- Closes the gap behind the rear brush roller of a robot vacuum, so that crumbs flung back by the front roller stay in the suction stream.
- It hangs from a flat plastic bar. The bar's underside is 4.5 mm above the floor, 7.8 mm wide, and runs along an opening 148 mm long. Two windows for catches go through the bar, up to 2.5 mm from its rear edge; the 5.3 mm in front of them is unbroken. The bar belongs to the roller unit, which rests on its rollers and can hinge upward.
- The roller's surface is 1.9 mm in front of the bar's front edge at that height.
- On a level hard floor it must not drag; thresholds and rug edges up to the bar's height will strike it.
- Dust, water and floor cleaner. 200,000 a year.

A strip that is hit by every threshold has to bend and recover, so it is EPDM rubber, which also stands water and cleaner.

It is 4 mm high. From the bar at 4.5 mm that leaves 0.5 mm above a level floor: little enough to hold back crumbs, yet without drag. Its foot is 3.6 mm wide and 1 mm thick, and its flat top gives an adhesive 3.6 x 148 mm to hold on to. It still leaves part of the bar's 7.8 mm free on both sides.

Under the foot stands a blade 0.8 mm thick and 3 mm high, which bends out of a threshold's way. A plain strip, 3.6 mm thick over its whole height, would be too stiff for that. In EPDM of 60 Shore A (E about 3.6 MPa) its stiffness along the whole length is 97 N/mm in bending and 133 N/mm in shear, together 56 N/mm: to push its lower edge back by 1 mm takes more than the weight of the 4.7 kg robot, 46 N. Even laid flat it would fill 3.6 of the 4.5 mm under the bar. A threshold could stop the robot or tear the strip off. The blade gives way at about 2.4 N/mm. Pressed quite flat, it and the foot take 1.8 mm under the bar, which leaves 2.7 mm; a higher threshold has to raise the roller unit too, and a lower one may raise it a little, since the bend at the blade's root needs room as well.

The section is the same along the whole length, a foot with its blade, so the strip is cut from profile extruded in one piece. A mould would add nothing to this shape.

CAD program (OpenSCAD, mm):

```openscad
// Guard lip. z = 0 is its lower edge, 0.5 mm above the floor; its top is glued to the bar. x counts from the robot's middle.

$fn = 96;

ROLLER_X = -71.5;
ROLLER_END = 78.5;

LIP_SIZE = [3.6, 4];
LIP_FOOT = 1;  // their thicknesses
LIP_BLADE = 0.8;

module lip_profile() {
    translate([-LIP_SIZE[0] / 2, LIP_SIZE[1] - LIP_FOOT])
        square([LIP_SIZE[0], LIP_FOOT]);
    translate([-LIP_BLADE / 2, 0])
        square([LIP_BLADE, LIP_SIZE[1]]);  // bends out of a threshold's way
}

module lip() {
    translate([ROLLER_X + 2, 0, 0])
        rotate([90, 0, 90])
            linear_extrude(height = ROLLER_END - ROLLER_X - 2)
                lip_profile();
}

lip();
```
